- Supports the lower run of a rolling cable loop on a robot with 250 mm travel, and anchors its fixed end.
- Datum: the loop's centre line, and the middle of the top edge of the 10 mm panel on which the tray stands; y to the rear.
- Panel: M3 threads at x = ±12, y = 0.
- Lines: two 4 mm hoses and four 6 mm cables side by side, 37 mm wide in all. They roll down onto the tray, and the bend's centre moves from y = −91 to 34.
- Clip for the fixed end: 53 mm wide, 10 mm long, middle at y = −109, on two M3 screws at x = ±23.1. Just ahead of it the lines turn down over the tray's front edge, the cables at 18 mm radius and the hoses at 20 mm, and run back under the tray.
- The lines may pull 20 N at the clip, and nothing may chafe them.
- Dry hall, two shifts a day; ten trays a year.

The lines must come down flat in the same place at every stroke. The tray is a shallow trough 39 mm wide inside, which leaves 1 mm beside them. Bent from sheet, its inside radii would lift the outer lines off the floor. Milled from 6061-T6 plate, the corners are square, and one set-up does the whole shape.

The floor is 3 mm thick and the walls are 2 mm thick, rising 4 mm above it. The trough ends at y = 44, 10 mm beyond the last point where the lines touch down. At the front a pad 53 mm wide takes the clip. The walls stop 24 mm from that end to leave the clip free.

Both fixing screws are countersunk, because lines roll over them. A pull of 20 N at the clip gives 20 × 109 = 2,180 N mm at those screws. The floor alone, less the two countersinks, would see about 49 MPa, and the walls reduce that. Tumbling takes off the burrs before anodising, but it does not round an edge enough for lines that bear on it. A square upper edge at the pad's front, 1 mm ahead of the clip, would chafe the lines where they bend down over it. That edge therefore has a radius of 1 mm, which begins where the clip ends and runs on along the pad's sides. The walls' upper edges, and the upright ones beside the lines at both ends, have a 0.5 mm chamfer.

The part in OpenSCAD (millimetres):

```openscad
// Loop tray.

$fn = 96;
eps = 0.01;

CLEARANCE_M3 = 3.4;
SUNK_HEAD = 6.72;  // ISO 10642 M3
LEAD_IN = 0.3;
EDGE = 0.5;
CABLE = 6;
HOSE = 4;
CLIP_SCREW = 4.6;
CLIP_WEB = 1;
CLIP_W = 2 * HOSE + 4 * CABLE + 5 * CLIP_WEB;  // wide cable clip, over its ways
SHELF_W = 53;

// on the panel, under the loop's lower run
TRAY_Y = [-115, 44];
TRAY_W = 43;
TRAY_H = 7;
TRAY_FLOOR = 3;
TRAY_WALL = 2;
TRAY_PAD_L = 12;
TRAY_R = 2;
TRAY_SCREWS = [[-12, 0], [12, 0]];
PANEL_R = 6;
TRAY_EDGE_R = 1;  // the lines bend down over the pad's front edge

TRAY_CLIP_Y = TRAY_Y[0] + TRAY_PAD_L / 2;
WALL_FRONT = TRAY_Y[0] + 2 * TRAY_PAD_L;

function span(width, middle = 0) = [middle - width / 2, middle + width / 2];
function unit(v) = v / norm(v);

// The points of a corner p between its neighbours a and b, rounded by r.
function rounded(a, p, b, r) =
    r == 0 ? [p] :
    let (
        u = unit(a - p),
        v = unit(b - p),
        half = acos(u * v) / 2,
        turn = 180 - 2 * half,
        centre = p + unit(u + v) * r / sin(half),
        from = p + u * r / tan(half) - centre,
        to = p + v * r / tan(half) - centre,
        n = ceil($fn * turn / 360)
    )
    [for (i = [0:n])
        centre + (from * sin(turn * (1 - i / n)) + to * sin(turn * i / n)) / sin(turn)];

// A plate's outline, from its corners [x, y, radius].
module outline(corners) {
    n = len(corners);
    xy = [for (c = corners) [c[0], c[1]]];
    polygon([for (i = [0:n - 1])
        each rounded(xy[(i + n - 1) % n], xy[i], xy[(i + 1) % n], corners[i][2])]);
}

// A pad at its front takes the fixed clip; its front corners are rounded with its upper edge.
module tray_outline() {
    half = TRAY_W / 2;
    pad = SHELF_W / 2;
    rear_of_pad = TRAY_Y[0] + TRAY_PAD_L;
    side = [
        [pad, TRAY_Y[0], 0],
        [pad, rear_of_pad, 0],
        [half, rear_of_pad + 2 * (pad - half), PANEL_R],
        [half, TRAY_Y[1], TRAY_WALL / 2]
    ];
    outline(concat(side, [for (i = [3:-1:0]) [-side[i][0], side[i][1], side[i][2]]]));
}

// A round post with the pad's corner radius and its rounded upper edge.
module pad_corner() {
    rotate_extrude()
        polygon(concat(
            [[0, 0], [TRAY_R, 0]],
            [for (i = [0:$fn / 4])
                let (a = i * 360 / $fn)
                [TRAY_R - TRAY_EDGE_R + TRAY_EDGE_R * cos(a),
                 TRAY_FLOOR - TRAY_EDGE_R + TRAY_EDGE_R * sin(a)]],
            [[0, TRAY_FLOOR]]
        ));
}

// The rounding of the upper edge ends at the pad's blunt rear corners.
module tray_floor() {
    intersection() {
        linear_extrude(TRAY_H) tray_outline();
        hull()
            for (x = span(SHELF_W - 2 * TRAY_R), y = [TRAY_Y[0] + TRAY_R, TRAY_Y[1]])
                translate([x, y, 0]) pad_corner();
    }
}

module wall_outline() {
    intersection() {
        tray_outline();
        translate([TRAY_W / 2 - TRAY_WALL, WALL_FRONT])
            square([2 * TRAY_WALL, TRAY_Y[1] - WALL_FRONT + 1]);
    }
}

module wall() {
    bevel = EDGE * sqrt(2);
    difference() {
        // the wall's upper edges are chamfered
        hull() {
            linear_extrude(TRAY_H - EDGE) wall_outline();
            translate([0, 0, TRAY_H - eps])
                linear_extrude(eps) offset(delta = -EDGE) wall_outline();
        }
        // bevels the wall's upright edges beside the lines
        for (y = [WALL_FRONT, TRAY_Y[1]])
            translate([TRAY_W / 2 - TRAY_WALL, y, TRAY_FLOOR - eps])
                rotate([0, 0, 45])
                    translate([-bevel / 2, -bevel / 2, 0])
                        cube([bevel, bevel, TRAY_H - TRAY_FLOOR + 2 * eps]);
    }
}

// A hole down through the floor, its mouth opened at 90 degrees to the diameter sink.
module hole(d, sink) {
    sink_depth = (sink - d) / 2;
    translate([0, 0, -eps])
        cylinder(d = d, h = TRAY_FLOOR + 2 * eps);
    translate([0, 0, TRAY_FLOOR - sink_depth])
        cylinder(d1 = d, d2 = sink + 2 * eps, h = sink_depth + eps);
}

difference() {
    union() {
        tray_floor();
        wall();
        mirror([1, 0, 0]) wall();
    }
    for (p = TRAY_SCREWS)
        translate(p) hole(CLEARANCE_M3, SUNK_HEAD);
    // M3 threads for the clip
    for (x = span(CLIP_W + 2 * CLIP_SCREW))
        translate([x, TRAY_CLIP_Y, 0]) hole(3, 3 + 2 * LEAD_IN);
}
```
